A robot's encoder battery sits in a pocket 72 mm wide and 54 mm high, in the middle of an upright block face that measures 84 × 74 mm. The pocket must be closed to IP40 against wires and fingers, yet open with a common key when the cell is changed; four M4 threads stand 36 mm either side of the centre and 32 mm above and below it. No load acts on the closure beyond a knock, and 300 are needed a year.

A flat plate is enough, since the block already gives a flat rim and four threads. It is laser cut from 2 mm DC01 steel and powder coated. That thickness resists a knock without ribs or folded edges.

The plate measures 83 × 73 mm, so it stays 0.5 mm inside the block's edge all round and does not stand proud if the holes let it shift slightly. It overlaps the pocket by 5.5 mm at the sides and 9.5 mm above and below. IP40 only has to keep out a 1 mm wire, and this flat joint does so without a gasket.

The four holes are 4.5 mm, for M4 button-head screws. The corners have a 3 mm radius, so they are not sharp to the hand.

The part in FreeCAD (millimetres):

```python
"""Battery cover."""

import FreeCAD as App
import Part
from FreeCAD import Vector

CLEAR = {3: 3.4, 4: 4.5, 5: 5.5, 6: 6.6, 8: 9, 10: 11, 14: 15.5, 16: 18}


def grid(dx, dy):
    return [(i * dx / 2, j * dy / 2) for i, j in ((-1, -1), (1, -1), (1, 1), (-1, 1))]


BLOCK_W, BLOCK_H = 84, 74
COVER_T = 2
COVER_TAPS = grid(72, 64)


def screwed_plate(w, h, t, r, points, m):
    plate = Part.makeBox(w, h, t, Vector(-w / 2, -h / 2, 0))
    corners = [e for e in plate.Edges if abs(e.CenterOfMass.z - t / 2) < 1e-6]
    plate = plate.makeFillet(r, corners)
    holes = [Part.makeCylinder(CLEAR[m] / 2, t + 2, Vector(x, y, -1)) for x, y in points]
    return plate.cut(holes)


cover = screwed_plate(BLOCK_W - 1, BLOCK_H - 1, COVER_T, 3, COVER_TAPS, 4)

result = cover
Part.show(result)
```
